A solder-wire feeder's motor sits between two upright walls, 6 mm thick with centres at x = -37.5 and 16.5, and the front between them needs a removable closure. Heights z count from the feeder's lower edge: the walls' front edges have M3 threads at z = 97 on the first wall and at z = 97 and 69 on the second, a hood covers everything above z = 104, and the motor starts 5.3 mm behind the edges. A pull block, 13 x 16 mm with one M3 thread in its back, has to be carried on the front. The robot has one such feeder and one mirror-image one, both in flux fumes, which makes 240 pieces a year.

The door only keeps fingers and solder out, so it is a flat sheet: 1 mm stainless, laser-cut and tumbled, left bare because flux fumes would creep under paint at the edges. Being flat, it can be turned over to fit the mirrored feeder, so one part serves both.

It is 60 mm wide, flush with the walls' outer faces, and runs from z = 44 to 103. That leaves 1 mm under the hood, so the door comes off without disturbing it.

Three 3.2 mm holes match the walls' threads. A fourth, at x = -12, z = 57, holds the pull block by a screw from behind. A low button head there takes 1.7 mm of the 5.3 mm in front of the motor. There are no other holes, since any that a screw doesn't fill would let solder in.

CAD program (build123d, mm):

```python
"""Feeder door. x and z as on the feeder."""

from build123d import *

THIN = 1  # the door's sheet
WALL_T = 6
INNER_WALL_X = -37.5
OUTER_WALL_X = 16.5
DOOR_SCREW_ZS = (97, 69)
DOOR_ZS = (44, 103)
HOUSING_W = OUTER_WALL_X - INNER_WALL_X + WALL_T
HOUSING_X = (OUTER_WALL_X + INNER_WALL_X) / 2
GRIP_AT = (-12, 57)
RIGHT = (1, 0, 0)
BACK = (0, 1, 0)
FRONT = (0, -1, 0)
HANGING = (Align.CENTER, Align.CENTER, Align.MAX)
CUT = Mode.SUBTRACT


def facing(point, way, across=None):
    """A place at a point, with its z along way."""
    return Location(Plane(origin=point, x_dir=across or (RIGHT if abs(way[0]) < 0.9 else BACK), z_dir=way))


def pair(size):
    return -size, size


def rectangle(xs, ys):
    return [(xs[0], ys[0]), (xs[1], ys[0]), (xs[1], ys[1]), (xs[0], ys[1])]


def outline(corners, inner=0, outer=0):
    """A face through corners, with one radius in its inside corners and one on its outside corners."""
    turns = [(b[0] - a[0]) * (c[1] - b[1]) - (b[1] - a[1]) * (c[0] - b[0]) for a, b, c in zip(corners[-1:] + corners, corners, corners[1:] + corners[:1])]
    sense = 1 if sum(a[0] * b[1] - a[1] * b[0] for a, b in zip(corners, corners[1:] + corners[:1])) > 0 else -1
    face = Face(Wire.make_polygon(corners[::sense]))
    for radius, side in ((inner, -sense), (outer, sense)):
        chosen = [Vector(c) for c, turn in zip(corners, turns) if turn * side > 0]
        if radius and chosen:
            face = face.fillet_2d(radius, [v for v in face.vertices() if any((Vector(v) - c).length < 1e-6 for c in chosen)])
    return face


def prism(plane, corners, depth, inner=0, outer=0, mode=Mode.ADD):
    """Extrudes an outline from a plane."""
    with BuildSketch(plane) as sketch:
        add(outline(corners, inner, outer))
    extrude(sketch.sketch, amount=depth, dir=plane.z_dir, mode=mode)


def drill(way, points, d, depth):
    """Holes from a face that looks along way."""
    with Locations(*[facing(p, way) for p in points]):
        Cylinder(d / 2, depth, align=HANGING, mode=CUT)


def upright(points, y):
    return [(x, y, z) for x, z in points]


DOOR_SCREWS = [(INNER_WALL_X, DOOR_SCREW_ZS[0]), *[(OUTER_WALL_X, z) for z in DOOR_SCREW_ZS]]

with BuildPart() as door:
    prism(Plane.XZ.offset(-THIN / 2), rectangle([HOUSING_X + x for x in pair(HOUSING_W / 2)], DOOR_ZS), THIN, outer=1)
    drill(FRONT, upright([*DOOR_SCREWS, GRIP_AT], -THIN / 2), 3.2, THIN)

result = door.part
```
